- Base of a solar toy bulldozer: carries the drive and closes it from below. 100,000 a year.
- Datum: floor under the front axle; x rearward, y right, z up (mm).
- Axle bushes, Ø4 necks, dropped in: (0, ±18.6, 13.75), (80, ±22.4, 13.75).
- Front axle: Ø18.7 gear at y 0. Crown gear: Ø15.6, on a loose Ø2 x 13.5 crosswise pin at (11.3, 0, 15.7).
- Motor: 15.5 x 12 x 18.6, face x 22.3, axis z 15.7.
- Gear cover: screws (16, ±10.4), seat z 15.7.
- Shell: seam z 11.8, 15.8 at x ±3.8 and behind 64.5; screws from below (-8.6, ±8.6, 13), (69, ±16, 21).
- Scoop arms, 4.4 x 4: slide ±1 at y ±14.4, z 13.75; forks reach z 7.
- Switch: plate (38, 14.3, 15), screws 15 apart, knob downward.
- Socket board: 15 x 11 x 1, front x 84.5, foot z 9.7. Its socket, 5.9 wide and 4.5 high, middle y 0, z 16, opens rearward through the tail.
- Load: 13 N down per arm at the nose.
- Ground clearance: 1.5.

Everything has to drop in from above, so one ABS moulding with all its seats open upward does the job without slides. The floor is 1 mm thick and the outer wall 1.35 mm.

The bushes lie in round-bottomed notches 4.1 mm wide. The axle gear is too big for a flat floor at z 8.7, so a trough of 11.1 mm outer radius bulges down round it. Two wells of 11.6 mm radius make room for the scoop's forks. They are the lowest points, 2.15 mm above the ground.

Walls round the gears run on as the motor's cradle, with 0.2 mm of play at each end of the can. The crown's pin lies in a half-round seat, and the cover closes the other half. A rib in the trough stops a crown gear that is laid in back to front.

The arms bear on notches in the nose, 0.1 mm below them. The shell's screw heads sit in pillars that are hollow from below. A web joins each front pillar to the gearbox.

CAD program (build123d, mm):

```python
"""Chassis."""

import functools
import math
from build123d import *

WALL = 1.2
DRAFT = 1
RIB_DRAFT = 0.6
LEAD_IN = 0.3
PILOT_D, CLEAR_D, HEAD_ROOM_D, BOSS_D = 1.6, 2.2, 4.4, 4.2
SLOT_PLAY = 0.2  # on each side of the motor, the board and the socket
WHEELBASE = 80
TYRE_D = 27.5
AXLE_Z = TYRE_D / 2
BUSH_NECK_D = 4
BUSH_PLAY = 0.1
MODULE = 0.5
STEP_TEETH = 10
GEAR_TEETH = 36
MOTOR_Z = 15.7
SPUR_CENTRES = MODULE * (STEP_TEETH + GEAR_TEETH) / 2
CROWN_X = math.sqrt(SPUR_CENTRES**2 - (MOTOR_Z - AXLE_Z) ** 2)
GEAR_HUB_D = 4.2
PIN_D, PIN_L, PIN_PLAY = 2, 13.5, 0.05
LOBE_D = 5.5
THROW = 1  # the front axle's eccentrics, which move the scoop's forks, are bored so far off centre
MOTOR_X = 22.3
MOTOR_L = 18.6
MOTOR_BOSS_D = 4.9
SWITCH_X, SWITCH_Y, SWITCH_Z = 38, 14.3, 15
SWITCH_PITCH = 15
KNOB_W = 3
SWITCH_TRAVEL = 3
BOARD_X = 84.5
BOARD_W = 15
BOARD_T = 1
SOCKET_Z = 16
SOCKET_W = 5.9
SOCKET_H = 4.5
FLOOR_Z, FLOOR_T = 8.7, 1
DECK_Z = FLOOR_Z + FLOOR_T
FRONT_SPLIT_Z = 11.8  # where the shell meets the chassis
REAR_SPLIT_Z = AXLE_Z + (BUSH_NECK_D + BUSH_PLAY) / 2
NOSE_X, TAIL_X, BACK_X, TAIL_Y = -15.8, 91.7, 86.5, 11.4
FRONT_WELL_Y, REAR_WELL_Y = 18.6, 22.4  # inner faces of the wheel wells
SHOULDER_X, SPLIT_STEP_X, BACK_CORNER_X, BACK_Y = 15.9, 64.5, 83.4, 17.6
TRAY_WALL, CHEEK_TOP, CHEEK_FOOT = 1.35, 3.8, 7
CHEEK_R, CHEEK_Y, TROUGH_R, TROUGH_END_X = 11.6, 10.8, 11.1, 23
GEARBOX_X, GEARBOX_NECK, GEARBOX_NECK_X, GEARBOX_Y = -11.4, 5.3, (-6, -4), 6.7
GEARBOX_WALL = 1.3
BAY_Y, BAY_FLARE_X, BAY_STOP_Z = 9.25, 19.8, 11.2  # the motor's cradle
AXLE_GAP, PIN_PAD = GEAR_HUB_D + 0.8, (4.4, 8.1)
KEY_RIB_Y, KEY_RIB_Z = -2.6, 13  # a crown that is laid in end for end lands on this rib
FRONT_SCREW, FRONT_PILLAR_Z = (-8.6, 8.6), 13
PILLAR_WEB_W = 4.5  # joins each front pillar to the gearbox's wall
REAR_SCREW, REAR_PILLAR_Z = (69, 16), 21
COVER_SCREW, SPARE_BOSS, SPARE_Z, SPARE_RIB_Z = (16, 10.4), (59.8, 6.7), 15, 12
BULKHEAD_X, BULKHEAD_Z = 76, 12
RIB_T, FLOOR_RIB_Z, LONG_RIB_Y, TAIL_RIBS_Y = 1, 10.7, 10.6, (10.6, 14)
BOW_RIB_L = 5  # the forks slide on these ribs when the lip is lifted
GUIDE_X, GUIDE_Z = (-14.6, -11.5), 13.4
SLOT_Y, SLOT_Z = 6.3, 15.5  # the board's slots
COVER_END_X = 36
ARM_Y = 14.4
ARM_W = 4.4
WEB_H = 4
SLIDE_PLAY = 0.4
FORK_T = 2.6
REST_PLAY = 0.1
LOW, HIGH, WIDE = -20, 70, 50  # beyond every piece
FROM_BASE = (Align.CENTER, Align.CENTER, Align.MIN)


def sin(degrees):
    return math.sin(math.radians(degrees))


def cos(degrees):
    return math.cos(math.radians(degrees))


def tan(degrees):
    return math.tan(math.radians(degrees))


def both_sides(x, y):
    return [(x, -y), (x, y)]


def outline(*points):
    """A face with straight sides."""
    with BuildSketch() as sketch:
        with BuildLine():
            Polyline(*points, close=True)
        make_face()
    return sketch.sketch


def plan(*half):
    """A face that is symmetric about the x axis, from its corners on the +y side."""
    return outline(*half, *[(x, -y) for x, y in reversed(half)])


def oblong(x0, x1, y0, y1, radius=0):
    with BuildSketch() as sketch:
        with Locations(((x0 + x1) / 2, (y0 + y1) / 2)):
            if radius:
                RectangleRounded(abs(x1 - x0), abs(y1 - y0), radius)
            else:
                Rectangle(abs(x1 - x0), abs(y1 - y0))
    return sketch.sketch


def disc(x, y, d):
    with BuildSketch() as sketch:
        with Locations((x, y)):
            Circle(d / 2)
    return sketch.sketch


def inset(face, by):
    """The face with every edge moved inward."""
    with BuildSketch() as sketch:
        add(face)
        if by:
            offset(amount=-by, kind=Kind.INTERSECTION)
    return sketch.sketch


def prism(face, z0, z1, angle=DRAFT):
    """The face raised or lowered from z0 to z1, its sides leaning in by the draft angle."""
    way = math.copysign(1, z1 - z0)
    with BuildPart() as solid:
        extrude(Pos(Z=z0) * face, abs(z1 - z0), dir=(0, 0, way))
        if angle:
            sides = [f for f in solid.faces() if abs(f.normal_at().Z) < 0.5]
            draft(sides, Plane((0, 0, z0), z_dir=(0, 0, way)), angle)
    return solid.part


def across(face, y0=-WIDE, y1=WIDE):
    """A side view (x, z) drawn from y0 to y1."""
    with BuildPart() as solid:
        extrude(Plane.XZ.offset(-y0) * face, abs(y1 - y0), dir=(0, y1 - y0, 0))
    return solid.part


def along(face):
    """A front view (y, z) drawn through the toy's length."""
    with BuildPart() as solid:
        extrude(Plane.YZ * face, 2 * WIDE, both=True)
    return solid.part


def pair(solid):
    """The solid and its mirror image on the toy's other side."""
    with BuildPart() as solids:
        add(solid)
        mirror(about=Plane.XZ)
    return solids.part


def turned(*points):
    """A profile (radius, z) revolved about z."""
    with BuildPart() as solid:
        revolve(Plane.XZ * outline(*points), Axis.Z)
    return solid.part


def hole(x, y, d, mouth, floor, angle=0):
    """A round hole from its mouth to its floor, with a lead-in; it narrows by the draft angle."""
    lead = math.copysign(LEAD_IN, floor - mouth)
    return Pos(x, y) * turned((0, mouth), (d / 2 + LEAD_IN, mouth), (d / 2, mouth + lead), (d / 2 - abs(floor - mouth) * tan(angle), floor), (0, floor))


def notch(x, z, width):
    """Side view of a round-bottomed seat that is open upward."""
    left, right, throat, flare = x - width / 2, x + width / 2, z + width * 0.4, HIGH * 0.6
    with BuildSketch() as sketch:
        with BuildLine():
            ThreePointArc((left, z), (x, z - width / 2), (right, z))
            Polyline((right, z), (right, throat), (right + flare, HIGH), (left - flare, HIGH), (left, throat), (left, z))
        make_face()
    return sketch.sketch


def body_plan(by):
    """Top view of the body between the wheels, which the chassis shares."""
    return inset(plan((NOSE_X, FRONT_WELL_Y), (SHOULDER_X, FRONT_WELL_Y), (SHOULDER_X, REAR_WELL_Y), (BACK_CORNER_X, REAR_WELL_Y), (BACK_X, BACK_Y), (BACK_X, TAIL_Y), (TAIL_X, TAIL_Y)), by)


def split_line():
    """Side view of what lies under the seam between chassis and shell."""
    cheek = [(-CHEEK_FOOT, FRONT_SPLIT_Z), (-CHEEK_TOP, REAR_SPLIT_Z), (CHEEK_TOP, REAR_SPLIT_Z), (CHEEK_FOOT, FRONT_SPLIT_Z)]
    return outline((-WIDE, LOW), (-WIDE, FRONT_SPLIT_Z), *cheek, (SPLIT_STEP_X, FRONT_SPLIT_Z), (SPLIT_STEP_X + 0.4, REAR_SPLIT_Z), (2 * WIDE, REAR_SPLIT_Z), (2 * WIDE, LOW))


def gearbox_plan(by, end_x):
    """Top view of the walls round the gears and the motor."""
    front, rear = GEARBOX_NECK_X
    return inset(plan((GEARBOX_X, GEARBOX_NECK), (front, GEARBOX_NECK), (rear, GEARBOX_Y), (BAY_FLARE_X, GEARBOX_Y), (BAY_FLARE_X, BAY_Y), (end_x, BAY_Y)), by)


def trough(by):
    """The hollow under the floor in which the gears turn."""
    r = TROUGH_R - by
    with BuildSketch() as side:
        with BuildLine():
            ramp = (r * sin(17), AXLE_Z - r * cos(17))
            ThreePointArc((-r, AXLE_Z), (0, AXLE_Z - r), ramp)
            end = (TROUGH_END_X + 9, ramp[1] + (TROUGH_END_X + 9 - ramp[0]) * tan(17))
            Polyline(ramp, end, (end[0], AXLE_Z + 1), (-r, AXLE_Z + 1), (-r, AXLE_Z))
        make_face()
    with BuildPart() as solid:
        add(across(side.sketch))
        add(prism(gearbox_plan(GEARBOX_WALL if by else 0, MOTOR_X), DECK_Z if by else FLOOR_Z, 0, RIB_DRAFT), mode=Mode.INTERSECT)
    return solid.part


def cheeks(by):
    """The round wells in which the forks move."""
    with BuildPart() as solid:
        add(across(disc(0, AXLE_Z, 2 * (CHEEK_R - by))))
        wall = TRAY_WALL if by else 0
        add(prism(oblong(NOSE_X, SHOULDER_X, CHEEK_Y + by, FRONT_WELL_Y - wall), DECK_Z if by else FLOOR_Z, 0, RIB_DRAFT), mode=Mode.INTERSECT)
        mirror(about=Plane.XZ)
    return solid.part


def pillar_rooms():
    """Where the heads of the shell's four screws sit."""
    with BuildPart() as rooms:
        for (x, y), z in ((FRONT_SCREW, FRONT_PILLAR_Z), (REAR_SCREW, REAR_PILLAR_Z)):
            add(pair(prism(disc(x, y, HEAD_ROOM_D), FLOOR_Z - 1, z - WALL, RIB_DRAFT)))
    return rooms.part


def rib(x0, x1, y0, y1, top):
    return prism(oblong(x0, x1, y0, y1), DECK_Z - 0.1, top, RIB_DRAFT)


def funnel(face, top):
    """The lead-in round the mouth of a pocket."""
    return prism(face, top - LEAD_IN, top + 0.1, -45)


FORK_IN = (LOBE_D + SLIDE_PLAY) / 2
FORK_OUT = FORK_IN + FORK_T
FORK_BOW_Z = AXLE_Z - THROW - SLIDE_PLAY / 2
SWITCH_SCREWS = [(SWITCH_X + way * SWITCH_PITCH / 2, SWITCH_Y) for way in (-1, 1)]
MOTOR_BACK_X = MOTOR_X + MOTOR_L


@functools.cache
def make_chassis():
    arm_z, pin_y = AXLE_Z - WEB_H / 2 - REST_PLAY, PIN_L / 2 + SLOT_PLAY
    guide_y = ARM_Y - (ARM_W + SLIDE_PLAY) / 2
    with BuildPart() as chassis:
        with BuildPart():  # tray
            with BuildSketch(mode=Mode.PRIVATE) as rim:
                add(body_plan(0))
                fillet(rim.vertices().group_by(Axis.X)[0], WALL)
            add(prism(rim.sketch, FLOOR_Z, REAR_SPLIT_Z + 1, RIB_DRAFT))
            add(prism(body_plan(TRAY_WALL), DECK_Z, REAR_SPLIT_Z + 2, -RIB_DRAFT), mode=Mode.SUBTRACT)
            add(across(split_line()), mode=Mode.INTERSECT)
        add(trough(0))
        add(cheeks(0))
        with BuildPart():  # gearbox walls and motor cradle
            add(prism(gearbox_plan(0, MOTOR_BACK_X + GEARBOX_WALL + SLOT_PLAY), DECK_Z, MOTOR_Z, RIB_DRAFT))
            add(rib(CROWN_X - PIN_PAD[0] / 2, CROWN_X + PIN_PAD[0] / 2, -PIN_PAD[1], PIN_PAD[1], MOTOR_Z))
            add(across(oblong(COVER_END_X + 2, WIDE, BAY_STOP_Z, HIGH)), mode=Mode.SUBTRACT)
        for (x, y), z in ((FRONT_SCREW, FRONT_PILLAR_Z), (REAR_SCREW, REAR_PILLAR_Z)):
            add(pair(prism(disc(x, y, HEAD_ROOM_D + 2 * FLOOR_T), DECK_Z, z, RIB_DRAFT)))
        add(pair(rib(FRONT_SCREW[0] - PILLAR_WEB_W / 2, FRONT_SCREW[0] + PILLAR_WEB_W / 2, GEARBOX_NECK - GEARBOX_WALL / 2, FRONT_SCREW[1], FRONT_PILLAR_Z)))
        add(prism(gearbox_plan(GEARBOX_WALL, MOTOR_BACK_X + GEARBOX_WALL + SLOT_PLAY), DECK_Z, HIGH / 2, -RIB_DRAFT), mode=Mode.SUBTRACT)
        add(rib(MOTOR_X - SLOT_PLAY - WALL, MOTOR_X - SLOT_PLAY, -BAY_Y + 0.5, BAY_Y - 0.5, MOTOR_Z))  # wall in front of the motor
        add(trough(FLOOR_T), mode=Mode.SUBTRACT)
        add(cheeks(FLOOR_T), mode=Mode.SUBTRACT)
        with BuildPart():  # guides of the scoop, slots of the board
            add(rib(*GUIDE_X, guide_y - WALL, guide_y, GUIDE_Z))
            add(prism(oblong(-BOW_RIB_L / 2, BOW_RIB_L / 2, ARM_Y - RIB_T / 2, ARM_Y + RIB_T / 2), FORK_BOW_Z - FORK_OUT - SLIDE_PLAY / 2, 0, -RIB_DRAFT) & cheeks(FLOOR_T / 2))
            add(rib(BOARD_X - WALL - SLOT_PLAY, BOARD_X + BOARD_T + SLOT_PLAY + WALL, SLOT_Y, BOARD_W / 2 + WALL + SLOT_PLAY, SLOT_Z))
            add(prism(oblong(BOARD_X - SLOT_PLAY, BOARD_X + BOARD_T + SLOT_PLAY, 0, BOARD_W / 2 + SLOT_PLAY), DECK_Z - 1, HIGH, -RIB_DRAFT), mode=Mode.SUBTRACT)
            mirror(about=Plane.XZ)
        add(prism(oblong(CROWN_X - RIB_T / 2, CROWN_X + RIB_T / 2, 0.5 - GEARBOX_Y, KEY_RIB_Y), KEY_RIB_Z, 0, -RIB_DRAFT) & trough(FLOOR_T / 2))
        add(rib(BULKHEAD_X - RIB_T / 2, BULKHEAD_X + RIB_T / 2, WALL - REAR_WELL_Y, REAR_WELL_Y - WALL, BULKHEAD_Z))
        add(rib(SPARE_BOSS[0] - RIB_T / 2, SPARE_BOSS[0] + RIB_T / 2, -LONG_RIB_Y - RIB_T, LONG_RIB_Y + RIB_T, SPARE_RIB_Z))
        add(rib(SPARE_BOSS[0], BULKHEAD_X, -RIB_T / 2, RIB_T / 2, FLOOR_RIB_Z))
        for x0, x1, y in ((COVER_SCREW[0] + 1.5, SPARE_BOSS[0], LONG_RIB_Y), *[(BULKHEAD_X, BACK_X - WALL, y) for y in TAIL_RIBS_Y]):
            add(pair(rib(x0, x1, y - RIB_T / 2, y + RIB_T / 2, FLOOR_RIB_Z)))
        for places, top in ((both_sides(*COVER_SCREW), MOTOR_Z), (SWITCH_SCREWS, SWITCH_Z), (both_sides(*SPARE_BOSS), SPARE_Z)):
            for x, y in places:
                add(prism(disc(x, y, BOSS_D + 0.2), DECK_Z, top, RIB_DRAFT))
                add(hole(x, y, PILOT_D, top, DECK_Z, RIB_DRAFT), mode=Mode.SUBTRACT)
        add(pair(prism(oblong(NOSE_X - 1, GUIDE_X[0] + 1, guide_y + 0.2, 2 * ARM_Y - guide_y - 0.2), arm_z, AXLE_Z, 0)), mode=Mode.SUBTRACT)  # the arms slide here
        add(pillar_rooms(), mode=Mode.SUBTRACT)
        with Locations(*[(x, y, FLOOR_Z) for x, y in both_sides(*FRONT_SCREW) + both_sides(*REAR_SCREW)]):
            Cylinder(CLEAR_D / 2, WIDE, align=FROM_BASE, mode=Mode.SUBTRACT)
        for x, y in ((0, FRONT_WELL_Y), (WHEELBASE, REAR_WELL_Y)):  # seats of the bushes
            add(pair(across(notch(x, AXLE_Z, BUSH_NECK_D + BUSH_PLAY), y - 2, y + 1)), mode=Mode.SUBTRACT)
        add(across(notch(0, AXLE_Z, AXLE_GAP), -CHEEK_Y, CHEEK_Y), mode=Mode.SUBTRACT)
        add(pin_seat(), mode=Mode.SUBTRACT)
        add(funnel(oblong(CROWN_X - PIN_D / 2 + 0.1, CROWN_X + PIN_D / 2 - 0.1, -pin_y, pin_y), MOTOR_Z), mode=Mode.SUBTRACT)
        for x0, x1, top in ((MOTOR_X - SLOT_PLAY, MOTOR_X + 1, MOTOR_Z), (MOTOR_BACK_X - 1, MOTOR_BACK_X + SLOT_PLAY, BAY_STOP_Z)):
            add(funnel(oblong(x0, x1, 2 - BAY_Y, BAY_Y - 2), top), mode=Mode.SUBTRACT)
        add(along(notch(0, MOTOR_Z, MOTOR_BOSS_D + SLOT_PLAY)) & across(oblong(BAY_FLARE_X + 1, MOTOR_X + 1, 0, MOTOR_Z + 1)), mode=Mode.SUBTRACT)
        add(prism(oblong(BACK_X, TAIL_X + 1, -SOCKET_W / 2 - SLOT_PLAY, SOCKET_W / 2 + SLOT_PLAY), SOCKET_Z - SOCKET_H / 2 - SLOT_PLAY, HIGH, -DRAFT), mode=Mode.SUBTRACT)
        with Locations((SWITCH_X, SWITCH_Y, FLOOR_Z)):  # the switch's knob comes through here
            Box(KNOB_W + SWITCH_TRAVEL + 1, KNOB_W + 1, WALL, align=FROM_BASE, mode=Mode.SUBTRACT)
    return chassis.part


def pin_seat():
    """The seat of the crown's pin, half in the chassis and half in the cover."""
    return across(disc(CROWN_X, MOTOR_Z, PIN_D + PIN_PLAY), -PIN_L / 2 - SLOT_PLAY, PIN_L / 2 + SLOT_PLAY)


result = make_chassis()
```
